Each toy has four places where a single AA cell ends at a wire, two in the animal and two in its remote. One contact should serve all of them, plus and minus, so 400,000 a year.

Heights are from the outside of the cell door. The cell lies at 9 mm; it is 14.3 mm across and 50.3 long, with a plus pip of 5.1 mm. Its end is 2.35 mm from the bay's end wall. That wall has a channel 11 mm wide, open at the door and closed by the roof at 16.4. Lips along its sides leave 0.23 mm for the edges of a strip, and 9 mm between them for a spring. A cell can move 0.25 mm toward the wall before the bay stops it. A slot 4.4 mm wide leads on through the roof, whose outside is at 17.6; a lead is soldered there.

The contact is pushed in from the door side by hand and must stay when the cells are out. Current is up to 2 A.

The contact has to be spring, conductor and solder tab at once, and cheap. It is stamped from 0.2 mm strip of 301 spring steel, nickel plated so that it solders and makes good contact.

The plate is 11 mm wide and 14.4 high and slides into the wall's channel. A small barb on each edge, 0.25 mm proud, bites into the plastic and holds it. A 3 mm tab goes up through the slot and stands 1 mm clear of the roof for the lead.

The spring is a leaf, 6 mm wide, cut free inside the plate and bent out by 21°. It is 8.2 mm long, and its free tip reaches 3.2 mm from the wall. Its stiffness is about 4 N/mm, so 0.25 mm of press gives 1 N; the final bend has to be set at tool tryout. At 15° the leaf would touch the 50.3 mm cell without pressing on it, and miss the shortest AA cell, 49.2 mm, by 0.55 mm at each end. At 21° it is pressed 0.3 mm by the shortest cell, which gives 1.2 N, and 0.85 mm by the 50.3 mm cell, which gives 3.4 N. The leaf at the cell's other end belongs to the contact that bridges two cells. Its designer is asked for the same 21° and 8.2 mm: with 15° there, the shortest cell would lie 0.25 mm loose. A cell pushed against its stop bends the leaf by 1.1 mm, at about 900 MPa, so the strip must be full hard. Pressed by the 50.3 mm cell, the leaf's tip lies 2.6 mm above the cell's axis, level with the edge of the plus pip, and needs watching.

The bend may hardly be opened further. At the plus end a block in the bay holds a cell that is put in the wrong way round 3.3 mm from the wall, and the tip stays only 0.1 mm short of it. At its other end such a cell bends the leaf by 1.8 mm, at about 1500 MPa, which is more than the strip springs back from. Whether that leaf still presses on the shortest cell afterwards has to be tried at tool tryout.

CAD program (CadQuery, mm):

```python
"""Pole contact, drawn lying flat: y is the height from the outside of the cell door, and z = 0 lies on the bay's end wall."""

import math
import cadquery as cq

CELL_PITCH = 14.5
STRIP, CONTACT_WIDTH, CONTACT_FOOT, CONTACT_TOP, CONTACT_NOTCH, TAB_WIDTH, TAB_TOP = 0.2, 11, 1.9, 16.3, (3.6, 3.4), 3, 18.6
LEAF_WIDTH, LEAF_ROOT, LEAF_ANGLE, LEAF_RADIUS, LEAF_SLIT = 6, 3.3, 21, 1, 0.6


def polar(length, angle, start=(0, 0)):
    return start[0] + length * math.cos(math.radians(angle)), start[1] + length * math.sin(math.radians(angle))


def cell_rows(count):
    return [CELL_PITCH * (k - (count - 1) / 2) for k in range(count)]


LEAF_LENGTH = 8.2  # beyond the bend; the free tip reaches 3.2 from the wall, and the shortest cell ends at 2.9
LEAF_TIP = LEAF_ROOT + math.radians(LEAF_ANGLE) * (LEAF_RADIUS + STRIP / 2) + LEAF_LENGTH  # in the flat
cells = 1

wide, middle, slit = (CONTACT_WIDTH + CELL_PITCH * (cells - 1)) / 2, (LEAF_ROOT, STRIP + LEAF_RADIUS), LEAF_WIDTH / 2 + LEAF_SLIT
inner, outer = (polar(r, LEAF_ANGLE - 90, middle) for r in (LEAF_RADIUS, LEAF_RADIUS + STRIP))

part = (
    cq.Workplane("XY")
    .moveTo(0, (CONTACT_FOOT + CONTACT_TOP) / 2)
    .rect(2 * wide, CONTACT_TOP - CONTACT_FOOT)
    .extrude(STRIP)
    .pushPoints([(wide, CONTACT_TOP - 3), (-wide, CONTACT_TOP - 3)])
    .rect(0.5, 1.2)  # barbs that bite into the channel
    .extrude(STRIP)
)
if cells == 1:
    part = part.moveTo(0, (CONTACT_TOP + TAB_TOP) / 2).rect(TAB_WIDTH, TAB_TOP - CONTACT_TOP).extrude(STRIP)
else:  # not used here: a contact across two cells would be notched at its foot
    part = part.moveTo(0, CONTACT_NOTCH[1] / 2).rect(*CONTACT_NOTCH).cutBlind(STRIP)

part = (
    part.pushPoints([(x, (LEAF_ROOT + LEAF_TIP + LEAF_SLIT) / 2) for x in cell_rows(cells)])
    .rect(2 * slit, LEAF_TIP + LEAF_SLIT - LEAF_ROOT)
    .cutBlind(STRIP)
)

leaf = (
    cq.Workplane("YZ", origin=(-LEAF_WIDTH / 2, 0, 0))
    .moveTo(LEAF_ROOT, 0)
    .threePointArc(polar(LEAF_RADIUS + STRIP, LEAF_ANGLE / 2 - 90, middle), outer)
    .lineTo(*polar(LEAF_LENGTH, LEAF_ANGLE, outer))
    .lineTo(*polar(LEAF_LENGTH, LEAF_ANGLE, inner))
    .lineTo(*inner)
    .threePointArc(polar(LEAF_RADIUS, LEAF_ANGLE / 2 - 90, middle), (LEAF_ROOT, STRIP))
    .close()
    .extrude(LEAF_WIDTH)
)
for x in cell_rows(cells):
    part = part.union(leaf.translate((x, 0, 0)))

result = part
```
